The swivel joint of a monitor mount has a bolt head on top and a locknut below, each sunk in a round aluminium ear. Both openings need the same cover, which makes 40,000 a year.

Measured from the ear's face, the opening is 24 mm across and 4 mm deep, with a narrower hole below that. The highest thing inside is the bolt's end, 1.6 mm under the face.

The lower cover passes close over the pole's base, so it may stand out by no more than 1.5 mm in the middle and 0.5 mm at its edge. It has to stay in when facing down. A fitter must be able to lift it with a flat screwdriver to adjust the joint, and push it back by hand. Indoor use, wiped with mild cleaner.

Holding on while facing down, yet coming out for adjustment, suits a soft push fit. The cap is injection moulded in HDPE.

Its skirt is 4 mm long, the full depth of the opening, with a 1.2 mm wall. At the top it is 24.3 mm across, so it is squeezed by about 0.3 mm. Five small ribs add grip, and a chamfer at the skirt's end starts it by hand.

The outside is a shallow dome, 1 mm high at the middle and running out to nothing at the edge. That keeps it inside the room allowed. The underside lies 0.6 mm below the ear's face, leaving 1 mm over the bolt's end.

A notch 4.5 mm wide cuts 2 mm in from the edge, through dome and skirt. A flat screwdriver goes in there and lifts the cap from below. The mould parts at the rim and is fed at the skirt's end, where the gate mark is hidden.

The model, in OpenSCAD:

```openscad
// Swivel cap.

$fn = 96;

cap_d = 24;
cap_rise = 1;
cap_seat_l = 4;
skirt_t = 1.2;
cap_grip = 0.17;
pry_w = 4.5;
pry_l = 2;

function slope(degrees) = tan(degrees);

r = cap_d / 2 + cap_grip;
core_r = r - skirt_t;
floor_t = 0.6;
dome_r = (pow(cap_d / 2, 2) + pow(cap_rise, 2)) / (2 * cap_rise);
dome_a = asin(cap_d / 2 / dome_r);
dome_steps = 24;

foot_r = r - cap_seat_l * slope(0.6);
foot_chamfer = 0.4;
rib_l = cap_seat_l - 0.5;
pry_corner_r = 0.5;
eps = 0.01;

// dome, floor and thin skirt in one turned profile
module body() {
    rotate_extrude($fn = 360)
        polygon(concat(
            [
                [0, -floor_t],
                [core_r + floor_t * slope(1), -floor_t],
                [core_r + cap_seat_l * slope(1), -cap_seat_l],
                [foot_r - foot_chamfer, -cap_seat_l],
                [foot_r + foot_chamfer * sin(0.6), -cap_seat_l + foot_chamfer * cos(0.6)],
                [r, 0],
                [cap_d / 2, 0]
            ],
            [
                for (i = [1 : dome_steps])
                    let (a = dome_a * (1 - i / dome_steps))
                    [dome_r * sin(a), cap_rise - dome_r + dome_r * cos(a)]
            ]
        ));
}

// six crush ribs: the notch below cuts one away, and five are squeezed into the bore
module ribs() {
    for (a = [30 : 60 : 330])
        rotate([0, 0, a])
            translate([r - 0.4, 0, -rib_l])
                cylinder(r1 = 0.4, r2 = 0.55, h = rib_l);
}

// a screwdriver goes in here and under the dome
module pry_slot() {
    h = cap_rise + cap_seat_l + eps;
    translate([0, cap_d / 2, cap_rise - h])
        hull()
            for (x = [-1, 1], y = [-1, 1])
                translate([x * (pry_w / 2 - pry_corner_r), y * (pry_l - pry_corner_r), 0])
                    cylinder(r1 = pry_corner_r + h * slope(1), r2 = pry_corner_r, h = h);
}

difference() {
    union() {
        body();
        ribs();
    }
    pry_slot();
}
```
